When a cable is unplugged from a servo motor, its socket must be closed against oil and dust by something that a gloved hand can pull off and that cannot get lost; the socket's plate also has to be sealed to the casting under it. Measured from the casting's face, the plate is 38.1 mm square and 3.5 mm thick, with M3 screws 29.4 mm apart whose heads reach 8 mm up, and a 29 mm barrel passes down through the casting; the threaded shell is 31.75 mm in diameter and ends 22 mm above the plate's underside. A second socket stands 55 mm away along the shaft, there is 35 mm of height above the face, and 40,000 are needed a year.

Cap, tether and plate seal can be one piece of nitrile: the gasket is clamped under the plate, and so it anchors the strap.

The gasket is 1 mm thick with the plate's outline, a 32 mm bore and four 3.4 mm holes. Squeezed to 0.8 mm, it puts the shell's end at 22.8 mm, where the cap's roof rests.

The cap's bore is 30.95 mm, 0.8 mm under the thread, so it holds by stretch alone and needs no turning. Its skirt starts at 9.5 mm, above the screw heads, and grips about 12 mm of shell through a 2.2 mm wall.

The top rim is 39.5 mm across, with a 7 mm wide tab that reaches 26.5 mm from the centre for the fingers. Opposite it, a strap 8.4 mm wide and 1.2 mm thick bows out and down to the gasket. Tab and strap both point across the shaft, away from the other socket. The closed cap is 25 mm high.

CAD program (CadQuery, mm):

```python
"""Dust cap. Cap, strap and receptacle gasket in one moulding; z = 0 is the face that the gasket lies on."""

from math import hypot
import cadquery as cq

lead_in = 0.5
clearance_hole = {3: 3.4, 4: 4.5, 5: 5.5}
gasket, gasket_gap = 1, 0.8  # flat gaskets, free and squeezed
plate_size = 38.1
plate_corner = 2.5
plate_holes = 29.4
shell_d = 31.75
shell_high = 22
cap_d, cap_skirt, cap_high, cap_grip = 35.3, 9.5, 25, 0.8
rim_d, rim_thick, cap_dish, cap_dish_deep = 39.5, 1.8, (28, 32), 0.5
tab_wide, tab_reach, strap_wide, strap_thick, strap_reach, rim_blend = 7, 26.5, 8.4, 1.2, 25.5, 3
gasket_bore = 32

cap_roof = gasket_gap + shell_high


def blended_to_rim(wide, reach, corner, high):
    """The cap's rim seen from above, with a tongue along Y that flares into it."""
    rim = rim_d / 2 - 0.5
    tongue = cq.Workplane("XY").center(0, reach / 2).rect(wide, abs(reach)).extrude(high).edges("|Z").fillet(corner)
    return (
        cq.Workplane("XY")
        .circle(rim)
        .extrude(high)
        .union(tongue)
        .edges("|Z")
        .filter(lambda e: abs(hypot(e.Center().x, e.Center().y) - rim) < 1e-4 and abs(abs(e.Center().x) - wide / 2) < 1e-4)
        .fillet(rim_blend)
        .cut(cq.Workplane("XY").circle(cap_dish[1] / 2 + 0.5).extrude(high))
    )


def cap_strap():
    root, middle = -cap_d / 2 - 0.5, cap_high / 2
    ways = ((-1, 0), (1, 0))
    outside = (
        cq.Workplane("YZ")
        .moveTo(root, cap_high)
        .spline([(1.8 - strap_reach, cap_high - 4), (-strap_reach, middle), (2.2 - strap_reach, 3), (root, 0)], tangents=ways, includeCurrent=True)
        .close()
        .extrude(strap_wide, both=True)
    )
    inside = (
        cq.Workplane("YZ")
        .moveTo(root, cap_high - strap_thick)
        .spline([(2.9 - strap_reach, cap_high - 4.5), (strap_thick - strap_reach, middle), (3.3 - strap_reach, 3.5), (root, gasket)], tangents=ways, includeCurrent=True)
        .close()
        .extrude(strap_wide, both=True)
    )
    plan = blended_to_rim(strap_wide, -strap_reach - 2, 0.5, 3 * cap_high).translate((0, 0, -cap_high))
    return outside.cut(inside).intersect(plan)


under_rim, dish, bore = cap_high - rim_thick, cap_high - cap_dish_deep, (shell_d - cap_grip) / 2
cap = (
    cq.Workplane("XZ")
    .polyline([(0, cap_roof), (bore, cap_roof), (bore, cap_skirt + lead_in), (bore + lead_in, cap_skirt), (cap_d / 2, cap_skirt), (cap_d / 2, under_rim),
               (rim_d / 2, under_rim), (rim_d / 2, cap_high), (cap_dish[1] / 2, cap_high), (cap_dish[0] / 2, dish), (0, dish)])
    .close()
    .revolve(360, (0, 0), (0, 1))
)
cap = cap.edges("<Z").edges(cq.selectors.RadiusNthSelector(-1)).fillet(0.6)
cap = cap.edges(">Z").edges(cq.selectors.RadiusNthSelector(-1)).fillet(0.45)

tab = blended_to_rim(tab_wide, tab_reach, tab_wide / 2 - 0.5, rim_thick).translate((0, 0, under_rim))

plate_gasket = (
    cq.Workplane("XY")
    .rect(plate_size, plate_size)
    .extrude(gasket)
    .edges("|Z")
    .fillet(plate_corner)
    .faces(">Z")
    .workplane(origin=(0, 0, gasket))
    .hole(gasket_bore)
    .rarray(plate_holes, plate_holes, 2, 2)
    .hole(clearance_hole[3])
)

result = cap.union(tab).union(plate_gasket).union(cap_strap())
```
